- Top of a welding robot's table: carries the robot and the customer's clamps. 200 a year.
- Datum: middle of the top face, x along the long side, z up.
- Robot: four M16 screws in T-slot nuts at x = -112 and 188, y = -75 and 225. Two locating pins with 6 mm shanks at (-102, -37) and (178, -37).
- Clamps: T-slots size 18, DIN 650, over the whole top.
- Below: a welded frame of 60 mm tube, 990 x 790 outside. M10 screws come up from it at (±411, ±311).
- Load: robot and equipment of about 170 kg, with peak torques of 1200 N m.
- At most 1.2 x 1.0 m and 350 kg. A crane must be able to lift it.
- Spatter, dust and splashes; the slots must not hold water.

A solid plate thick enough to be stiff breaks the mass limit: 1000 x 800 x 105 mm weighs about 600 kg. I cast a 40 mm skin over a 24 mm skirt and 18 mm ribs in twelve bays, about 290 kg. Cast iron pours well into such ribs and mills cleanly. The bays open downward and have 1.5° of draft.

The robot's bolts fix two slots 300 mm apart; two more make an even 150 mm pitch. Each slot is 30 mm deep in all, with an 18 mm lip, which leaves 10 mm of skin below. Eight 6.6 mm holes drain the slots, and also hold the casting on the machine.

The frame's screws enter 32 mm bosses, with 21 mm of thread. Two 32 mm holes at x = ±275 take lifting bars. They run through both long skirts and both ribs between, so that each bar reaches right across and out at both sides. With holes in the skirts alone, the ribs at y = ±128 would stop a bar: a short one would hang in 24 mm of wall and could slip out on the crane. Top and underside are milled; the pin holes go through the skin, between slots.

The model, in FreeCAD:

```python
"""Table plate."""

import math
import FreeCAD as App
import Part
from FreeCAD import Vector


def grid(xs, ys):
    return [(x, y) for x in xs for y in ys]


PITCH = {10: 1.5}
TAP_DRILL = {10: 8.5}
DRILL_POINT = 0.18  # height of a 140 degree point, in diameters
DRAFT = 1.5

TABLE_L = 1000
TABLE_W = 800
TABLE_T = 105
TABLE_SKIN, TABLE_SKIRT, TABLE_RIB, TABLE_STOCK, TABLE_PARTING = 40, 24, 18, 3, -30
TABLE_BAYS, TABLE_GATE = (4, 3), (60, 20)
SLOT_AT = (-225, -75, 75, 225)
SLOT_NECK, SLOT_HEAD, SLOT_LIP, SLOT_DEPTH = 18, 30, 18, 30  # DIN 650, size 18
LIFT_HOLE, LIFT_AT, LIFT_DOWN = 32, 275, 60
FRAME_TUBE = 60
FRAME_L, FRAME_W = 990, 790
CORNER_T = 8
CORNER_HOLE = 24
LEG_X, LEG_Y = (FRAME_L - FRAME_TUBE) / 2, (FRAME_W - FRAME_TUBE) / 2
CORNER_X, CORNER_Y = LEG_X - FRAME_TUBE / 2, LEG_Y - FRAME_TUBE / 2
TABLE_WASHER = (28, 10.5, 4)  # DIN 6340, hardened: it spreads 45 kN over the corner plate's wide hole at 95 MPa
SCREW_M, SCREW_LENGTH = 10, 30
TABLE_SCREWS = grid((CORNER_HOLE - CORNER_X, CORNER_X - CORNER_HOLE), (CORNER_HOLE - CORNER_Y, CORNER_Y - CORNER_HOLE))
TABLE_BOSS = 32
SLOT_DRAINS = grid((-340, 340), SLOT_AT)  # they also hold the casting on the machine
BASE_AT = (38, 75)  # its bolts lie in two T-slots
DATUM_HOLES = grid((112,), (-140, 140))
DATUM_SHANK = 6
TABLE_DATUMS = [(BASE_AT[0] + y, BASE_AT[1] - x) for x, y in DATUM_HOLES]
DRAIN_D = 6.6


def rounds(d, start, end, points):
    """Cylinders between two levels."""
    return [Part.makeCylinder(d / 2, abs(end - start), Vector(x, y, min(start, end))) for x, y in points]


def block(xs, ys, zs):
    return Part.makeBox(xs[1] - xs[0], ys[1] - ys[0], zs[1] - zs[0], Vector(xs[0], ys[0], zs[0]))


def oblong(length, width, radius, level, at=(0, 0)):
    """The outline of a rectangle with round corners."""
    x, y = length / 2 - radius, width / 2 - radius
    corners = [(x, y, 0), (-x, y, 90), (-x, -y, 180), (x, -y, 270)]
    arcs = []
    for cx, cy, start in corners:
        points = []
        for angle in (start, start + 45, start + 90):
            a = math.radians(angle)
            points.append(Vector(at[0] + cx + radius * math.cos(a), at[1] + cy + radius * math.sin(a), level))
        arcs.append(points)
    edges = []
    for i, points in enumerate(arcs):
        edges.append(Part.Arc(*points).toShape())
        edges.append(Part.LineSegment(points[2], arcs[(i + 1) % 4][0]).toShape())
    return Part.Wire(edges)


def prism(length, width, radius, start, end, at=(0, 0)):
    """Extrudes an oblong from one level to another; it narrows by the draft on the way."""
    inset = abs(end - start) * math.tan(math.radians(DRAFT))
    return Part.makeLoft([
        oblong(length, width, radius, start, at),
        oblong(length - 2 * inset, width - 2 * inset, radius - inset, end, at),
    ], True, True)


def tapped(m, length, face, points):
    """The threads of a set of screws: blind, with the core hole two pitches deeper."""
    thread = length + 2 * PITCH[m]
    core, deep = TAP_DRILL[m], thread + 2 * PITCH[m]
    profile = [(0, 0), (m / 2, 0), (m / 2, thread), (core / 2, thread), (core / 2, deep), (0, deep + DRILL_POINT * core), (0, 0)]
    half = Part.Face(Part.makePolygon([Vector(r, 0, z) for r, z in profile]))
    hole = half.revolve(Vector(0, 0, 0), Vector(0, 0, 1), 360)
    return [hole.translated(Vector(x, y, face)) for x, y in points]


def table_casting():
    bottom = -TABLE_T - TABLE_STOCK
    pitch = [(side - 2 * TABLE_SKIRT + TABLE_RIB) / count for side, count in zip((TABLE_L, TABLE_W), TABLE_BAYS)]
    height = -TABLE_SKIN - bottom
    boss_top = TABLE_BOSS / 2 + height * math.tan(math.radians(DRAFT))
    bosses = [Part.makeCone(TABLE_BOSS / 2, boss_top, height, Vector(x, y, bottom)) for x, y in TABLE_SCREWS]
    bays = []
    for i in range(TABLE_BAYS[0]):
        for j in range(TABLE_BAYS[1]):
            at = ((i - (TABLE_BAYS[0] - 1) / 2) * pitch[0], (j - (TABLE_BAYS[1] - 1) / 2) * pitch[1])
            bay = prism(pitch[0] - TABLE_RIB, pitch[1] - TABLE_RIB, 20, bottom, -TABLE_SKIN, at)
            for (x, y), boss in zip(TABLE_SCREWS, bosses):
                if abs(x - at[0]) < pitch[0] / 2 and abs(y - at[1]) < pitch[1] / 2:
                    bay = bay.cut(boss)
            bays.append(bay)

    upper, lower = [prism(TABLE_L, TABLE_W, 8, TABLE_PARTING, end) for end in (TABLE_STOCK, bottom)]
    plate = upper.fuse(lower).removeSplitter().cut(bays)
    edges = [e for e in plate.Edges if all(abs(v.Z + TABLE_SKIN) < 0.01 for v in e.Vertexes)]
    return plate.makeFillet(6, edges)


plate = table_casting()
plate = plate.common(block((-TABLE_L, TABLE_L), (-TABLE_W, TABLE_W), (-TABLE_T, 0)))
gate = block((-TABLE_GATE[0] / 2, TABLE_GATE[0] / 2), (TABLE_W / 2 - 2, TABLE_W / 2), (TABLE_PARTING, TABLE_PARTING + TABLE_GATE[1]))  # the gate's stub, milled flush
plate = plate.fuse(gate).removeSplitter()

cuts = []
for y in SLOT_AT:
    cuts.append(block((-TABLE_L, TABLE_L), (y - SLOT_NECK / 2, y + SLOT_NECK / 2), (-SLOT_LIP, 0)))
    cuts.append(block((-TABLE_L, TABLE_L), (y - SLOT_HEAD / 2, y + SLOT_HEAD / 2), (-SLOT_DEPTH, -SLOT_LIP)))
for x in (-LIFT_AT, LIFT_AT):  # for the lifting bars, through skirts and ribs
    cuts.append(Part.makeCylinder(LIFT_HOLE / 2, TABLE_W, Vector(x, -TABLE_W / 2, -LIFT_DOWN), Vector(0, 1, 0)))
cuts += tapped(SCREW_M, SCREW_LENGTH - CORNER_T - TABLE_WASHER[2], -TABLE_T, TABLE_SCREWS)
cuts += rounds(DRAIN_D, 0, -TABLE_SKIN, SLOT_DRAINS)
cuts += rounds(DATUM_SHANK, 0, -TABLE_SKIN, TABLE_DATUMS)

result = plate.cut(cuts).removeSplitter()
Part.show(result)
```
